- Keeps a soft fibre adapter in the end of an upright tube furnace. One goes on each end, and both must come off easily when the process tube is changed.
- Datum: furnace axis and the end plate's outer face.
- End plate: steel, 5 mm thick, with an opening of 141 mm. It has four M4 threads on a 162 mm circle.
- Adapter: flange of 140 mm diameter, flush with the plate. Its mouth, 88 mm wide at the face, is the hot way in for the ampoule.
- At the upper end, a plug with a head of 106 mm diameter rests on the adapter and is lifted out by hand.
- Load on the lower one: tube and adapter, about 30 N downward.
- Hot air and radiation come from the mouth.
- 24 a year.

A flat ring does this: it spans the joint between plate and flange and is screwed to the plate. I cut it by laser from 2 mm stainless 304, which stands the heat near the mouth without a coating.

The opening is a compromise. It must let the 106 mm plug pass and keep metal away from the mouth, yet hold the flange. At 116 mm the plug has 5 mm all round and about 14 mm of fibre lies between steel and mouth. The ring still covers 12 mm of the flange's edge all the way round.

The outside is 180 mm, which leaves nearly 7 mm of metal beyond each 4.5 mm screw hole. For 30 N on four screws, 2 mm is ample. It also lets short M4 × 6 screws reach 4 mm into the plate without pressing on the fibre behind.

The part in CadQuery (millimetres):

```python
"""Retainer."""

import cadquery as cq

M4 = 4
CLEAR = {M4: 4.5}  # clearance holes for screws
RETAINER_D, RETAINER_BORE, RETAINER_T, RETAINER_PCD = 180, 116, 2, 162  # 14 of fibre lie between it and the adapter's mouth

ring = (
    cq.Workplane("XY")
    .circle(RETAINER_D / 2)
    .circle(RETAINER_BORE / 2)
    .polarArray(RETAINER_PCD / 2, 0, 360, 4)
    .circle(CLEAR[M4] / 2)
    .extrude(RETAINER_T)
)

result = ring
```
